Base of a tape drive's mechanism. Sizes in mm: x from the middle, y from the panel's face, z from the underside.

- Drive 146 wide, for a 5.25 inch bay; M3 from below (±69.85,52.4/131.6).
- Cartridge rests at z 11: (−12,16), (−54,95), (30,95); the last two locate it, 3.8 diameter.
- Reel motors, rotors 40: (−14,56), (−22.7,157.7); M2 on radius 24.5, z 3.5.
- Roller axles, 3 diameter, z 13.75: (48.3,109), (52.1,129.7), (52.1,157.3), (29.8,176.3).
- Head posts, 3 diameter: (32,149), (32,127); stepper (32,139.5), z 9.
- M2 seats: guide plate z 32.5 (67.5,93), (54,190), (12,200), (6,115); lid z 38.7 (±64.5,199), (64.5,20), (−62,118); loader z 8 (−36/12,18/75); its motor z 13 (56,36.5), (66.5,57); retractor's pivot z 8 (53.2,99.3); shuttle's guide screw z 8 (44.7,88.75); board z 5.2 (−58,108), (55,115), (60,176), (14,186), (48,199).
- Shuttle slides at z 9.4, x 45, y 50 to 84.
- 3 W chip below (−30,116), top z 6.9; soft pad 15x15x1, 5 W/mK.
- Through the floor: threader motor's terminals (21,119.5); head's cables, x 46 to 68, y 136 to 151; leads' grommets 12x6 (60,78), (53,17.5); sensors (−25,90.5), (47.8,102.4), (41,145.5), (−58,17.5), (26,17.5).
- Retractor, which swings the tape's leader block into the cartridge's door: rests against a post at (56.3,92.3); its spring hooks on at (62,131).
- 20,000 a year.

Cartridge, reels, rollers and head must agree in height, and dozens of seats stand at different levels. One die casting in aluminium A380 gives them all. The three pads and the roller lands are then machined from the top in one set-up, so they share a datum. A second set-up, located on the pads, machines the reel motors' seats and taps the bay's holes from below.

The floor is 2 mm thick, between z 6 and 8, with skirts down both sides and ribs underneath. The bosses on top have 1.5° of draft and a flared foot.

Each roller land is only 4.2 mm across and 0.4 mm high, so it touches the bearing's inner ring and nothing that turns. Two pads carry 3.8 mm pins with tapered tips, which lead the cartridge into place. A low cast rail carries the shuttle.

Over the chip the floor rises into a pan that squeezes the pad to 0.75 mm: 3 W x 0.00075 / (5 x 0.000225) = 2 °C across it.

The model, in CadQuery:

```python
"""Deck."""

import cadquery as cq
from math import atan2, cos, degrees, hypot, radians, sin, tan

SIDES = (-1, 1)
CAST_DRAFT = 1.5
THIN = 0.76


def polar(r, angle, about=(0, 0)):
    return about[0] + r * cos(radians(angle)), about[1] + r * sin(radians(angle))


def pair(x, y, dx=0, dy=0):
    return [(x + s * dx, y + s * dy) for s in SIDES]


FACE_D = 5
SLOT_X = -12
DRIVE_W, DRIVE_H, DRIVE_END, DECK, DECK_T = 146, 41.3, 208, 8, 2
BAY_HOLES = [(s * 139.7 / 2, FACE_D + 47.4 + y) for s in SIDES for y in (0, 79.2)]
LID_POSTS, DIMPLE = [(64.5, 20), (64.5, 199), (-64.5, 199), (-62, 118)], 1.8
BOARD_Z = 5.2
BOARD_SCREWS = [(-58, 108), (55, 115), (60, 176), (14, 186), (48, 199)]
SENSOR = (-25, 90.5)
CHIP = (-30, 116)
CHIP_SIZE = 17
CHIP_H = 1.7
PAD_GAP = 0.75
LOADER_HOLE, PANEL_HOLE, GROMMET_L = (60, 78), (53, 17.5), 6  # slots for leads, which pass their plugs
PROTECT = (-58, 17.5)
READER = (26, 17.5)
REACH = 18
RAMP = 6.5
DWELL = 7.5
CARTRIDGE_H, PAD_Z, PAD_D, PADS = 21.5, 11, 7, [(SLOT_X, 16), *pair(SLOT_X, 95, dx=42)]
DATUM_D, STROKE = 3.8, REACH + RAMP + DWELL
FRAME_SCREWS = [(SLOT_X + s * 24, y) for s in SIDES for y in (18, 75)]
BRIDGE, FINGER_X, SHOULDER, SHOULDER_HEAD = (30, 54.5), (46.3, 49.1), (3, 2.5), (4.5, 1)
GUIDE_SCREW = FINGER_X[0] - SHOULDER[0] / 2 - 0.1, BRIDGE[1] + STROKE + SHOULDER_HEAD[0] / 2  # guides, holds down and stops the shuttle
MODULE = 1
PINION_TEETH = 14
ARM_TEETH = 34
RACK_X, RACK_Z = 49, 9.4
GUIDE_GAP = 0.2
RAIL, RAIL_W = [(45.2, 50), (45.2, 84)], 3.8  # cast on the deck and greased; it carries the shuttle's driven wall
LOADER = (RACK_X + MODULE * PINION_TEETH / 2, 48)
LOADER_Z, LOADER_EARS = 13, [(0, -11.5), (10.5, 9)]
LOADER_POSTS = [(LOADER[0] + x, LOADER[1] + y) for x, y in LOADER_EARS]
TAPE_Z = PAD_Z + CARTRIDGE_H / 2
PIVOT = (21, 143.5)
ARM = 46
HUB_ANGLE = 162
PICKUP, TAKE_UP, SUPPLY_REEL = (53.2, 99.3), polar(ARM, HUB_ANGLE, PIVOT), (-14, 56)
ROTOR_D = 40
STATOR_Z = 3.5
STATOR_R = 24.5
SCREW_ANGLES, STATORS = (90, 210, 330), [(SUPPLY_REEL, 180), (TAKE_UP, 0)]
STATOR_SCREWS = [polar(STATOR_R, a + turn, centre) for centre, turn in STATORS for a in SCREW_ANGLES]
PEG_BEHIND = 9
PARKED = -6
SWING = 72
PEG_ANGLE = 270 - PEG_BEHIND / 2
PUSH_PEG = (6.2, 230)
CHANNEL_W, PUSH = 6.2, SWING + 1.5  # the retractor turns further than the leader block, by the play of its channel
PUSHED = polar(PUSH_PEG[0], PUSH_PEG[1] + PARKED - PUSH, PICKUP)  # the push peg with the block in the door; a sensor looks up at it
SPRING_POST, REST_POST = (62, 131), polar(CHANNEL_W / 2 + 1.25, PEG_ANGLE + PARKED + 90, polar(6.3, PEG_ANGLE + PARKED, PICKUP))
ROLLERS = [(48.3, 109), *[polar(34, a, PIVOT) for a in (-24, 24, 75)]]  # the first stands beside the cartridge's door
ROLLER_D = 12
ROLLER_H = 16
ROLLER_Z = TAPE_Z - ROLLER_H / 2
AXLE_HEAD = (4.2, 1)
LAND = 0.4
DECK_BORE = 2.98
PLATE_Z = 32.5
PLATE_POSTS = [(67.5, 93), (54, 190), (12, 200), (6, 115)]
THREADER = polar(MODULE * (PINION_TEETH + ARM_TEETH) / 2, -90, PIVOT)
STAGE_Z = 11
POST, STEPPER, ROD, LOW_SENSOR = (32, 149), (32, 139.5), (32, 127), (41, 145.5)
BUSH_Z = 9
STEPPER_Z = 9
STEPPER_TURN = -45
STEPPER_SCREWS = [polar(s * 8, STEPPER_TURN, STEPPER) for s in SIDES]


def span(middle, size):
    return middle - size / 2, middle + size / 2


def rounds(points, d, z0, z1, draft=0):
    """Bosses or holes from z0 to z1: d across at z1, wider toward z0 by the draft."""
    h, way = abs(z1 - z0), cq.Vector(0, 0, 1 if z1 > z0 else -1)
    if draft:
        body = cq.Solid.makeCone(d / 2 + h * tan(radians(draft)), d / 2, h, cq.Vector(0, 0, 0), way)
    else:
        body = cq.Solid.makeCylinder(d / 2, h, cq.Vector(0, 0, 0), way)
    return cq.Workplane("XY", origin=(0, 0, z0)).pushPoints(points).eachpoint(lambda loc: body.moved(loc))


def patch(x, y, r, z, height, taper=0):
    """A rounded rectangle between two values on each axis, extruded from z."""
    outline = (
        cq.Sketch()
        .push([(sum(x) / 2, sum(y) / 2)])
        .rect(abs(x[1] - x[0]), abs(y[1] - y[0]))
        .reset()
        .vertices()
        .fillet(r)
    )
    return cq.Workplane("XY", origin=(0, 0, z)).placeSketch(outline).extrude(height, taper=taper)


def track(a, b, width, z, height, taper):
    """A slot with its end centres at a and b, extruded from z."""
    dx, dy = b[0] - a[0], b[1] - a[1]
    return (
        cq.Workplane("XY", origin=((a[0] + b[0]) / 2, (a[1] + b[1]) / 2, z))
        .slot2D(hypot(dx, dy) + width, width, degrees(atan2(dy, dx)))
        .extrude(height, taper=taper)
    )


BOSS_Z = DECK - DECK_T
HEAD_WELL = (46, 68), span(PIVOT[1], 15)  # passes the ends of the head's flat cables, and takes their loops
LID_SEAT = DRIVE_H - THIN - DIMPLE
# the two ribs that run back from the front one start inside it
DECK_RIBS = [pair(0, 10, dx=71), pair(0, 25, dx=71), pair(-52, 45.2, dy=34.8), pair(36, 45.2, dy=34.8), [(-58, 133), (-58, 204)], [(-71, 192), (2, 192)]]
DECK_BOSSES = [(LID_POSTS, 4.8, LID_SEAT), (PLATE_POSTS, 4.8, PLATE_Z), (ROLLERS, 6.4, ROLLER_Z), (LOADER_POSTS, 5, LOADER_Z),
               ([POST], 6.4, BUSH_Z), ([ROD], 6.4, STAGE_Z), (STEPPER_SCREWS, 4.6, STEPPER_Z), (BOARD_SCREWS, 5, DECK + 1.5)]
DECK_TAPS = [(LID_POSTS, 2, LID_SEAT, LID_SEAT - 5), (PLATE_POSTS, 2, PLATE_Z, PLATE_Z - 5), (LOADER_POSTS, 2, LOADER_Z, BOSS_Z),
             (STEPPER_SCREWS, 2, STEPPER_Z, BOSS_Z), (BOARD_SCREWS, 2, DECK + 1.5, BOARD_Z), (STATOR_SCREWS, 2, DECK, STATOR_Z),
             (FRAME_SCREWS, 2, DECK, BOSS_Z - 1.5), ([PICKUP, GUIDE_SCREW], 2, DECK, BOSS_Z), (BAY_HOLES, 3, DECK, 0)]


def deck_casting(stock=0):
    """The deck as it leaves the die, with this stock on its bosses, pads and motor seats."""
    deck = patch(span(0, DRIVE_W), (FACE_D, DRIVE_END), 1.5, BOSS_Z, DECK_T)
    for s in SIDES:
        profile = [(s * (DRIVE_W / 2 - x), z) for x, z in ((0, BOSS_Z), (3.2, BOSS_Z), (2.3, BOSS_Z - 0.9), (1.9, 0), (0.2, 0))]
        deck = deck.union(
            cq.Workplane("XZ", origin=(0, FACE_D + 2, 0)).polyline(profile).close().extrude(FACE_D + 4 - DRIVE_END)
        )
    for s in SIDES:
        for y, way in ((FACE_D + 2, 1), (DRIVE_END - 2, -1)):
            deck = deck.cut(
                cq.Workplane("YZ", origin=(s * (DRIVE_W / 2 - 2), 0, 0))
                .polyline([(y, 0), (y + way * 0.4, 0), (y, BOSS_Z)])
                .close()
                .extrude(2, both=True)
            )
    for width, height, taper in ((3, 0.5, 45), (2, 2.5, 3)):  # ribs on a foot
        for ends in DECK_RIBS:
            deck = deck.union(track(*ends, width, BOSS_Z, -height, taper))
    deck = deck.union(rounds(BAY_HOLES, 5.6, BOSS_Z, 0, CAST_DRAFT))
    deck = deck.union(rounds(STATOR_SCREWS, 5, BOSS_Z, STATOR_Z - stock, 3))
    deck = deck.union(rounds(FRAME_SCREWS, 5, BOSS_Z, BOSS_Z - 1.5, 3))
    deck = deck.union(rounds(BOARD_SCREWS, 5, BOSS_Z, BOARD_Z, 3))
    for points, d, top in DECK_BOSSES:
        deck = deck.union(rounds(points, d + 2 * (top - DECK) * tan(radians(CAST_DRAFT)), DECK, DECK + 0.8, 45))
        deck = deck.union(rounds(points, d - 2 * stock * tan(radians(CAST_DRAFT)), DECK, top + stock, CAST_DRAFT))

    # a raised pan cools the controller
    pan_h = BOARD_Z + CHIP_H + PAD_GAP - BOSS_Z
    deck = deck.union(patch(span(CHIP[0], CHIP_SIZE + 7), span(CHIP[1], CHIP_SIZE + 7), 3, DECK, pan_h, 45))
    deck = deck.cut(patch(span(CHIP[0], CHIP_SIZE + 5), span(CHIP[1], CHIP_SIZE + 5), 3, BOSS_Z, pan_h, 45))

    deck = deck.union(track(*RAIL, RAIL_W, DECK, RACK_Z - GUIDE_GAP - DECK, 45))
    deck = deck.union(rounds(PADS, PAD_D, DECK, PAD_Z + stock, 3))
    deck = deck.union(rounds(PADS[1:], DATUM_D + stock, PAD_Z, PAD_Z + 1, 3 if stock else 0))
    deck = deck.union(rounds(PADS[1:], 2, PAD_Z + 1, PAD_Z + 2.4, 32))
    deck = deck.union(rounds([REST_POST], 2.4, DECK, DECK + 3.8, 3))
    deck = deck.union(rounds([SPRING_POST], 1.6, DECK, DECK + 3, 3))
    deck = deck.cut(rounds(LID_POSTS + PLATE_POSTS, 2.5, BOSS_Z, DECK + 5, 3))
    for points, d in (([SUPPLY_REEL, TAKE_UP], ROTOR_D + 2), ([STEPPER], 10.4), ([THREADER], 14), ([SENSOR], 4), ([PUSHED, LOW_SENSOR], 4.9), ([PROTECT, READER], 8)):
        deck = deck.cut(rounds(points, d, BOSS_Z, DECK, 3))
    deck = deck.cut(patch(*HEAD_WELL, 1.5, BOSS_Z, DECK_T, 3))
    for hole in (LOADER_HOLE, PANEL_HOLE):
        deck = deck.cut(track(*pair(*hole, dx=GROMMET_L / 2), 6.2, BOSS_Z, DECK_T, 3))
    return deck


deck = deck_casting()
for points, d, mouth, foot in DECK_TAPS:
    deck = deck.cut(rounds(points, d, mouth, foot))
    if foot > DECK:
        deck = deck.cut(rounds(points, 1.6, foot, foot - 1.2))
deck = deck.cut(rounds(ROLLERS + [POST, ROD], DECK_BORE, 0, ROLLER_Z))
deck = deck.cut(  # a land for the inner rings
    cq.Workplane("XY", origin=(0, 0, ROLLER_Z))
    .pushPoints(ROLLERS)
    .circle(ROLLER_D / 2 - 2)
    .circle(AXLE_HEAD[0] / 2)
    .extrude(-LAND)
)

result = deck
```
